Design the plate that joins a swivel castor to the end of a tilting beam under a driverless vehicle. Take the castor's swivel axis and its mounting face as datum. The castor's top plate, 100 x 96 mm and 8 mm thick, is screwed on from below by four M8 at ±38 mm lengthwise and ±37 mm across. The beam's 20 mm thick upper edge lies in the same plane, from 52 to 110 mm behind the axis and from 1 mm on one side of it to 19 mm on the other; the plate is welded to it. The wheel bears 2,050 N and trails by 28 mm in any direction. The whole tilts by 2.3 degrees each way about a pivot 230 mm behind the axis and 51 mm below the face, under a fixed sheet 28 mm above the face. Yearly need: 100.

The plate is a short cantilever from the beam's nose. With the castor swung forward the lever is 52 + 28 = 80 mm, so it bends with 164 N m. At 96 mm wide and 15 mm thick its section modulus is 3,600 mm³, and the mean stress across it is 46 MPa. S355 leaves plenty for the peak beside the narrow beam and for bumps.

Thickness is limited from above. At full tilt the front edge rises by 11.4 mm, so a 15 mm plate comes within 1.6 mm of the sheet. The same 15 mm gives the M8 screws full thread, so they need no nuts, which nobody could reach up there.

I laser-cut it as a rectangle, 162 x 96 mm with 6 mm corners. It covers the castor's top and runs back over the whole 58 mm of beam edge, for the longest weld. The four holes are tapped through.

CAD program (CadQuery, mm):

```python
"""Castor pad. The castor's swivel axis stands at x = -460, y = 0, and its mounting face lies at z = 113; behind is +x."""

import cadquery as cq

CASTOR_X = 460
CASTOR_H = 113
CASTOR_TOP, CASTOR_HOLES = (100, 96, 8), [(x, y) for x in (-38, 38) for y in (-37, 37)]
CASTOR_PAD_X, CASTOR_PAD_T = (-512, -350), 15


def castor_pad_blank():
    return (
        cq.Workplane("XY", origin=(sum(CASTOR_PAD_X) / 2, 0, CASTOR_H))
        .rect(CASTOR_PAD_X[1] - CASTOR_PAD_X[0], CASTOR_TOP[1])
        .extrude(CASTOR_PAD_T)
        .edges("|Z")
        .fillet(6)
    )


def make_castor_pad():
    taps = (
        cq.Workplane("XY", origin=(-CASTOR_X, 0, CASTOR_H))
        .pushPoints(CASTOR_HOLES)
        .circle(8 / 2)
        .extrude(CASTOR_PAD_T)
    )
    return castor_pad_blank().cut(taps)


result = make_castor_pad()
```
